Where a steel sealing strip leaves the carriage, something has to press a felt wiper on it with 5 to 8 N. There are four such places on an axis, so we need 4,000 a year.

Take the strip's top, lying flat, as height 0, and the carriage's end face as 0 outward. Two M3 threads are in that face, 12 mm apart and 10.5 up; their button heads are 5.7 across. The felt is 27 x 5 x 2, glued on, and its middle belongs 21.5 out. The strip comes down underneath: 3 mm up at the face, flat from 18 mm out.

A lid covers all this. Its inside is 30 wide and 26 long; the roof is 13.8 up at 3 mm out and falls to 3.2 up at 26. Chips and coolant get in. The force must last as the felt wears.

A leaf gives steady force in this low wedge of space, where a coil would not fit. I cut it from 0.3 mm spring-hard 301, which stands coolant, and form it in two bends with an inner radius of 1.5.

The tab is flat for 6.2 mm, just enough for the two screw heads. From its foot an arm slopes down at 24°. Pressed, it flattens to about 17° and lies above the descending strip and below the lid's roof. It then ends in a nearly level foot, 24 out and 2 above the strip, to which the felt is glued.

At 22 wide, I = 22 × 0.3³ / 12 = 0.05 mm⁴. Held 3 mm above its free position, the 23 mm of leaf from the tab to the felt's middle presses with 3 × 193,000 × 0.05 × 3 / 23³ = 7.1 N. Half a millimetre of wear costs about a sixth of that and leaves 6 N. Bending stress at the tab is near 470 MPa, well within this temper.

The program draws the leaf free, as it is formed. With a first bend of 75° the felt would only just touch the strip and press with 0 N. The bend is therefore 66°, so that the free arm slopes at 24° and the felt's middle lies 3 mm lower. The smaller bend and the bow of the pressed arm cost 0.4 mm of reach, so the foot is longer by that much.

The part in CadQuery (millimetres):

```python
"""Hold down spring, drawn free, as it is formed. Its tab lies on the carriage's end face at y = 0; its foot presses the wiper on the strip, whose top is at z = 53.5."""

import math
import cadquery as cq

SIDES = (1, -1)
CLEARANCE = {3: 3.4, 4: 4.5, 5: 5.5, 6: 6.6}
GROOVE_Z = 53.5
END_SCREW_Z = 64
LEAF_W, LEAF_T, LEAF_R, LEAF_REACH, LEAF_PITCH = 22, 0.3, 1.5, 24, 12
LEAF_TOP, LEAF_TAB, LEAF_ANGLE = 67, 6.2, 15
LEAF_FREE = 9  # degrees of preload: the free arm slopes this much more steeply, for about 7 N on the strip
WIPER_T = 2
LEAF_DROP = LEAF_TOP - LEAF_TAB - GROOVE_Z - WIPER_T
LEAF_SIN, LEAF_COS = math.sin(math.radians(LEAF_ANGLE)), math.cos(math.radians(LEAF_ANGLE))
LEAF_ARM = (LEAF_DROP - (LEAF_R + LEAF_T)) / LEAF_SIN
LEAF_FOOT = LEAF_REACH - (LEAF_R + LEAF_T) - LEAF_ARM * LEAF_COS + 0.4  # the reach that the preload costs
TAB_HEADING, ARM_HEADING, FOOT_HEADING = -90, -LEAF_ANGLE - LEAF_FREE, -LEAF_FREE


def bend(start, end, radius):
    """The step from end to end of an arc that turns left from one heading to another; a negative radius steps back."""
    a, b = math.radians(start), math.radians(end)
    return radius * (math.sin(b) - math.sin(a)), radius * (math.cos(a) - math.cos(b))


leaf = (
    cq.Workplane("YZ")
    .moveTo(0, LEAF_TOP)
    .polarLine(LEAF_TAB, TAB_HEADING)
    .tangentArcPoint(bend(TAB_HEADING, ARM_HEADING, LEAF_R + LEAF_T))
    .polarLine(LEAF_ARM, ARM_HEADING)
    .tangentArcPoint(bend(ARM_HEADING, FOOT_HEADING, LEAF_R + LEAF_T))
    .polarLine(LEAF_FOOT, FOOT_HEADING)
    .polarLine(LEAF_T, FOOT_HEADING + 90)
    .polarLine(-LEAF_FOOT, FOOT_HEADING)
    .tangentArcPoint(bend(ARM_HEADING, FOOT_HEADING, -LEAF_R))
    .polarLine(-LEAF_ARM, ARM_HEADING)
    .tangentArcPoint(bend(TAB_HEADING, ARM_HEADING, -LEAF_R))
    .lineTo(LEAF_T, LEAF_TOP)
    .close()
    .extrude(LEAF_W / 2, both=True)
)

holes = (
    cq.Workplane("XZ")
    .pushPoints([(s * LEAF_PITCH / 2, END_SCREW_Z) for s in SIDES])
    .circle(CLEARANCE[3] / 2)
    .extrude(-LEAF_T)
)

result = leaf.cut(holes)
```
